- Links two crossed joints of a robot's wrist: it holds the yaw drive, and the roll drive's carrier ring below it.
- Datum: centre of the wrist; y along the yaw axis, −z towards the hand.
- Yaw drive: 60 in diameter. Its output bearing seats at y −27 and its gear at y −19.5, both facing a shoulder in the housing. A gear cup of 43.2 passes between. Eight M3 screws and one 2.5 mm dowel lie on a circle of 54, the dowel at +z.
- Carrier ring: meets the housing at z −46, with a spigot 56.9 in diameter and 10 long, and four radial M3 threads at 45°, z −41. The roll drive, under 50 wide, reaches up to z −30.8.
- Leads pass between the drives near y 20.
- Room: side plates at y ±38. The housing turns 92° each way under a block at z 34.5.
- Loads at peak: 34 N m about y; 24 N m bending at the ring.
- 20 a year.

Two precise bores at right angles have to stay true to each other, so the housing is milled from one block of 6061.

The yaw bore is 60 mm from both sides, with a 7.5 mm bulkhead left between. Long screws clamp bearing, bulkhead and gear together, so the drive needs no flange of its own. The drum's radius is 33 mm, which gives a 3 mm wall and 1.5 mm of air under the block above. At the full 92° the lower end of the housing's flat side comes up to z 34.15, and the air shrinks to 0.35 mm.

The nose narrows to 64 mm round a 57 mm bore, a wall of 3.5 mm for the radial countersunk screws. To keep the wrist short, the roll drive's room ends at z −30.6. Only 0.6 mm then remains between the two bores at the closest line, so the load has to go round through the outer walls.

A 12 mm wide slot joins the bores for the leads. Shallow grooves are sawn in two sides; under them the wall of the yaw bore is down to 1.9 mm.

The model, in FreeCAD:

```python
"""Wrist housing."""

import math
import FreeCAD as App
import Part
from FreeCAD import Vector

CLEAR = {2: 2.4, 2.5: 2.9, 3: 3.4, 4: 4.5, 5: 5.5, 6: 6.6, 8: 9}
SUNK_HEAD = 2.24  # of the thread's diameter
LEAD_IN = 0.4
DOWEL_TIGHT = -0.02
WRIST_R = 33
WRIST_IN = 38
NOSE, NOSE_D, NOSE_BORE, NOSE_SPIGOT = 46, 64, 57, 10

# The size 17 joint drive, along z from its output face to its rear cover
SIZE = 17  # of the strain wave gear
OD = 60
STACK = (54, 8, 3)  # the long screws: circle, count, thread
DOWEL_D = 2.5  # through the stack
BEARING = 11
CUP = 7.5
TEETH_D = SIZE * 2.54
SPLINE_Z = BEARING + CUP

X, Y, Z = Vector(1, 0, 0), Vector(0, 1, 0), Vector(0, 0, 1)


def polar(r, angle):
    return r * math.cos(math.radians(angle)), r * math.sin(math.radians(angle))


def turned(*corners):
    """A piece turned about z, from half its section as (diameter, z)."""
    points = [Vector(d / 2, 0, z) for d, z in corners]
    face = Part.Face(Part.makePolygon(points + points[:1]))
    return face.revolve(Vector(0, 0, 0), Z, 360)


def spot(shape, at, out):
    """Puts a turned piece on a face: its z points out of the material."""
    shape.Placement = App.Placement(at, App.Rotation(Z, out))
    return shape


def bit(*steps):
    """The room that a drilled hole takes, as (diameter, depth) from its mouth down."""
    return turned((0, -steps[0][1]), *((d, -depth) for d, depth in steps), (0, -steps[-1][1]))


def plain(d, depth):
    return bit((d, 0), (d, depth))


def sunk(d, depth, above=0):
    """For a countersunk screw: the place is the top of its head."""
    top = SUNK_HEAD * d
    return bit((top + 2 * above, -above), (CLEAR[d], (top - CLEAR[d]) / 2), (CLEAR[d], depth))


def seat(front, rear):
    """The room for a drive in its link, open at z = front and z = rear; the bulkhead between the two bores stays."""
    return turned((0, front), (OD + 2 * LEAD_IN, front), (OD, front + LEAD_IN), (OD, BEARING),
                  (TEETH_D + 2, BEARING), (TEETH_D + 2, SPLINE_Z), (OD, SPLINE_Z),
                  (OD, rear - LEAD_IN), (OD + 2 * LEAD_IN, rear), (0, rear))


def bulkhead_holes():
    y = BEARING - WRIST_IN
    pcd, count, thread = STACK
    tools = []
    for k in range(count):
        x, z = polar(pcd / 2, (k + 0.5) * 360 / count)
        tools.append(spot(plain(CLEAR[thread], CUP), Vector(x, y, z), -Y))
    # Opposite the slot for the leads, so that bearing, spline and motor go into the link one way only.
    tools.append(spot(plain(DOWEL_D + DOWEL_TIGHT, CUP), Vector(0, y, pcd / 2), -Y))
    return tools


RIBS = dict(cutter=20, width=3)
WRIST_RIBS = dict(x=WRIST_R - 1.5 + RIBS["cutter"] / 2, z=-6, ys=[1.25 + 5.5 * k for k in range(4)])  # the slitting saw's middle, and its inner face

# Round top and square nose, seen from the front
a = Vector(WRIST_R, -WRIST_R, 0)
b = Vector(-WRIST_R, -WRIST_R, 0)
c = Vector(-WRIST_R, -WRIST_R, -NOSE)
d = Vector(WRIST_R, -WRIST_R, -NOSE)
profile = Part.Wire([
    Part.Arc(a, Vector(0, -WRIST_R, WRIST_R), b).toShape(),
    Part.LineSegment(b, c).toShape(),
    Part.LineSegment(c, d).toShape(),
    Part.LineSegment(d, a).toShape(),
])
housing = Part.Face(profile).extrude(Y * (2 * WRIST_R))

# The turned nose
neck_z = -NOSE + NOSE_SPIGOT + 1
nose = turned((0, -NOSE), (NOSE_D - 2, -NOSE), (NOSE_D, -NOSE + 1), (NOSE_D, neck_z), (96, -12), (96, 40), (0, 40))
nose = nose.makeFillet(8, [e for e in nose.Edges if abs(e.CenterOfMass.z - neck_z) < 0.001])
housing = housing.common(nose)

housing = housing.cut(spot(seat(WRIST_IN - WRIST_R, WRIST_IN + WRIST_R), Vector(0, -WRIST_IN, 0), Y))
for tool in bulkhead_holes():
    housing = housing.cut(tool)

bore = bit((NOSE_BORE + 2 * LEAD_IN, 0), (NOSE_BORE, LEAD_IN), (NOSE_BORE, NOSE_SPIGOT + 0.5), (50, NOSE_SPIGOT + 0.5), (50, NOSE - 30.6))
housing = housing.cut(spot(bore, Vector(0, 0, -NOSE), -Z))

slot = Part.makeBox(12, 14.5, NOSE - 27, Vector(-6, 12, -NOSE))  # way for the leads
slot = slot.makeFillet(3.5, [e for e in slot.Edges if e.BoundBox.ZLength > 1])
housing = housing.cut(slot)

# Nose screws
for k in range(4):
    angle = 45 + 90 * k
    at = Vector(*polar((NOSE_D - 1) / 2, angle), -NOSE + NOSE_SPIGOT / 2)
    housing = housing.cut(spot(sunk(3, 6, 0.6), at, Vector(*polar(1, angle), 0)))

for side in (1, -1):
    for way in (1, -1):
        for y in WRIST_RIBS["ys"]:
            at = Vector(side * WRIST_RIBS["x"], way * y, WRIST_RIBS["z"])
            housing = housing.cut(spot(plain(RIBS["cutter"], RIBS["width"]), at, Y * -way))

result = housing.removeSplitter()
Part.show(result)
```
